Design a toilet lid that people also sit on: take 1,300 N at its middle. Sizes from the hinge axis, in mm.

The seat below is 376 wide, reaches 441 ahead, and its top is 22 up. The lid's underside should be 26 up.

Two hinge straps, 36 wide, lie 91.3 to each side with their upper faces 27.3 up, and end 58 ahead. Screws, 4.2 × 16, rise through the 5 mm straps 20 and 50 ahead.

Two rubber feet rest on the seat, 112 to each side and 340 ahead. Their shoulders are 30 up, and they have barbed pegs, 8 long, for holes 6 across.

Open at 95°, the lid leans on a hump that starts 50 behind the axis. It must pass over bolt heads 29 behind the axis, whose tops are 0.6 up.

It meets damp and cleaners. 40,000 a year.

Between feet and hinges the span is 340, so the middle sees at most 1,300 × 340/4 = 111 N m. A plate 366 wide and 9 thick takes this at 111,000/(366 × 9²/6) = 22 MPa, even without its rim. Wood flour in phenolic resin bears several times that, so I press the lid from it and enamel it.

The lid is 21 high, dished below to leave 9 mm walls, and its top is slightly crowned. It ends 5 inside the seat's edge at the sides and 7 at the front.

The back is cut straight, 12 ahead of the axis. When the lid stands open, this edge stays about 8 above the bolt heads.

Two ribs, 11 wide, cross the dish in line with the screw rows and give the screws 13.5 mm of depth. The straps are let in by 1.3 to meet their height. Bosses 14 across hold the feet's pegs.

The model, in CadQuery:

```python
"""Lid. Its underside is at z = 0 and its front points to -Y; the hinge axis lies at y = 200, z = -26."""

from math import cos, radians, sin, tan, tau
import cadquery as cq

PLAY = 0.3
DRAFT = 1  # degrees
CUTTER_PILOT = 3.7
SIDES = (-1, 1)
WAIST, BACK = -15, 188
LID, LID_T, LID_WALL, CROWN_R = (183, -234, 245), 21, 9, 9000
BUMPER_H = 8
PEG_D = 6
PEG_L = 8
LID_GAP = 4
LID_BUMPERS = [(s * 112, -140) for s in SIDES]
HINGE_X = 70
POST_W = 20
LEAF_W = 22
STRAP_W = 36
STRAP_T = 5
LID_SINK = STRAP_T + PLAY - LID_GAP
LEAF_STEP, LEAF_SCREWS = (POST_W + LEAF_W) / 2 + PLAY, (150, 180)


def ring(points, z):
    """A level smooth closed curve."""
    return cq.Edge.makeSpline(
        [cq.Vector(x, y, z) for x, y in points],
        periodic=True,
        parameters=list(range(len(points) + 1)),
    )


def egg(z, half, front, rear, inset=0, waist=WAIST):
    """An oval of two half ellipses that starts at the rear."""
    turns = [k * tau / 20 for k in range(20)]
    return ring([(-(half - inset) * sin(t), waist + cos(t) * ((rear - waist if cos(t) > 0 else waist - front) - inset)) for t in turns], z)


def corner(oval, rear, side, back, r):
    """Where a round corner meets the oval, as a parameter between rear and side, and where it meets the straight back."""
    for _ in range(60):
        u = (rear + side) / 2
        point = oval.positionAt(u, mode="parameter")
        along = oval.tangentAt(u, mode="parameter")
        centre = point + cq.Vector(-along.y, along.x, 0) * r
        if centre.y > back - r:
            rear = u
        else:
            side = u
    return u, cq.Vector(centre.x, back, point.z)


def slab(shape, z0, z1, inset, edge):
    """The body of the lid, or the hollow in it: an oval with a straight back and a round top edge."""
    def plan(z, inset):
        oval = egg(z, *shape, inset)
        back, r = BACK - inset, max(11 - inset, 6)
        u0, left = corner(oval, 0, 5, back, r)
        u1, right = corner(oval, 20, 15, back, r)
        start = oval.positionAt(u0, mode="parameter")
        end = oval.positionAt(u1, mode="parameter")
        return cq.Wire.assembleEdges([
            oval.trim(u0, u1),
            cq.Edge.makeTangentArc(end, oval.tangentAt(u1, mode="parameter"), right),
            cq.Edge.makeLine(right, left),
            cq.Edge.makeTangentArc(left, cq.Vector(-1, 0, 0), start),
        ])

    body = cq.Solid.makeLoft([plan(z0, inset), plan(z1 + 1, inset + 1)])
    crown = cq.Workplane(
        cq.Plane(origin=(0, WAIST, z1 - CROWN_R), xDir=(0, 0, -1), normal=(1, 0, 0))
    ).sphere(CROWN_R)
    return cq.Workplane(obj=body).intersect(crown).faces(">Z").edges().fillet(edge)


def make_lid():
    lid = slab(LID, 0, LID_T, 0, 8).faces("<Z").edges().fillet(2)

    # dished below, with two ribs from hinge to hinge
    hollow = slab(LID, -1, LID_T - LID_WALL, LID_WALL, 3.5)
    for y in LEAF_SCREWS:
        rib = (
            cq.Workplane("YZ")
            .polyline([(y - 5.5, 0), (y + 5.5, 0), (y + 6, LID_T), (y - 6, LID_T)])
            .close()
            .extrude(LID[0], both=True)
        )
        hollow = hollow.cut(rib)
    lid = lid.cut(hollow)

    # bosses for the bumpers, wider towards the root
    z = BUMPER_H - LID_GAP
    height = LID_T - LID_WALL - z
    radius = (PEG_D + 8) / 2
    for x, y in LID_BUMPERS:
        boss = cq.Solid.makeCone(
            radius, radius + height * tan(radians(DRAFT)), height, cq.Vector(x, y, z)
        )
        hole = cq.Workplane("XY", origin=(x, y, z)).circle(PEG_D / 2).extrude(PEG_L + 1)
        lid = lid.union(cq.Workplane(obj=boss)).cut(hole)

    for x in [s * (HINGE_X + LEAF_STEP) for s in SIDES]:  # the leaves are let in
        leaf = cq.Workplane("XY", origin=(x, BACK, 0)).box(STRAP_W + 1, 100, 2 * LID_SINK)
        screws = (
            cq.Workplane("XY", origin=(0, 0, LID_SINK))
            .pushPoints([(x, y) for y in LEAF_SCREWS])
            .circle(CUTTER_PILOT / 2)
            .extrude(13.5)
        )
        lid = lid.cut(leaf).cut(screws)
    return lid


result = make_lid()
```
